A sponge sleeve of 50 mm bore and 386 mm length turns under a mopping robot, and this core carries it between two end plugs. The plugs' collars are 388 mm apart; each plug has a spigot of 45.8 mm diameter, which tapers from 4 mm inside its collar so that the core can tilt on it, and one driving pin of 5 mm diameter, 5.5 mm inside its collar and reaching out to a radius of 24.7 mm. The drive gives at most 5 N m, through one end. Staff change the sponge together with its core, so it has to slip off the plugs by hand once one end is lowered. Inside and out it is wet all day. Yearly need: 400.

A standard extruded tube of 50 x 2 mm fits the sponge outside. Its nominal 46 mm bore leaves 0.2 mm over the spigots, enough to slip off by hand. An extruded tube's bore can stray by a few tenths, though, and a tight one would not go on, so both ends must be bored to 46.0 to 46.1 mm, 10 mm deep, before anodising. A wider tube only adds a little play. Sawn to 386 mm, it has 1 mm of play at each collar.

For the drive I mill one slot into each end, 5.5 mm wide and 9.5 mm deep, open to the end. The core slides over the pins without screws or clips. The pin's inner side lies 7 mm inside the core's end, so it never reaches the slot's bottom, and the collars alone set the core's position.

At 5 N m the pin pushes with 5 / 0.024 = 208 N on the 1.7 mm of wall that it reaches. It touches the straight flank along a line, so it beds in: at about 300 MPa it rests on a strip 208 / (1.7 x 300) = 0.4 mm wide, a dent of less than 0.01 mm. Both slots lie on the same side of the tube, so they are cut in one setting. Anodising protects it from the water.

The model, in OpenSCAD:

```openscad
/* Roller core. Its axis is z, and z = 0 is its middle. plug_x is the distance from there to a plug's collar; dog_z is the driving pin's place from that collar, negative inward. */

$fn = 96;

roller_length = 386;
core_d = 50;
core_wall = 2;
plug_x = roller_length / 2 + 1;
dog_d = 5;
dog_z = -5.5;
sides = [1, -1];
eps = 0.01;

// A slot along y, centred on the origin.
module slot(length, width) {
    hull()
        for (s = sides)
            translate([0, s * (length - width) / 2])
                circle(d = width);
}

module ring(outer, inner, z0, z1) {
    difference() {
        translate([0, 0, z0])
            cylinder(d = outer, h = z1 - z0);
        translate([0, 0, z0 - eps])
            cylinder(d = inner, h = z1 - z0 + 2 * eps);
    }
}

// For a plug's dog; the profile is in x, z, and cuts the wall on the +y side.
module core_slot(s) {
    translate([0, core_d, s * (plug_x + dog_z + 10)])
        rotate([90, 0, 0])
            linear_extrude(core_d)
                slot(20 + dog_d + 5, dog_d + 0.5);
}

difference() {
    ring(core_d, core_d - 2 * core_wall, -roller_length / 2, roller_length / 2);
    for (s = sides)
        core_slot(s);
}
```
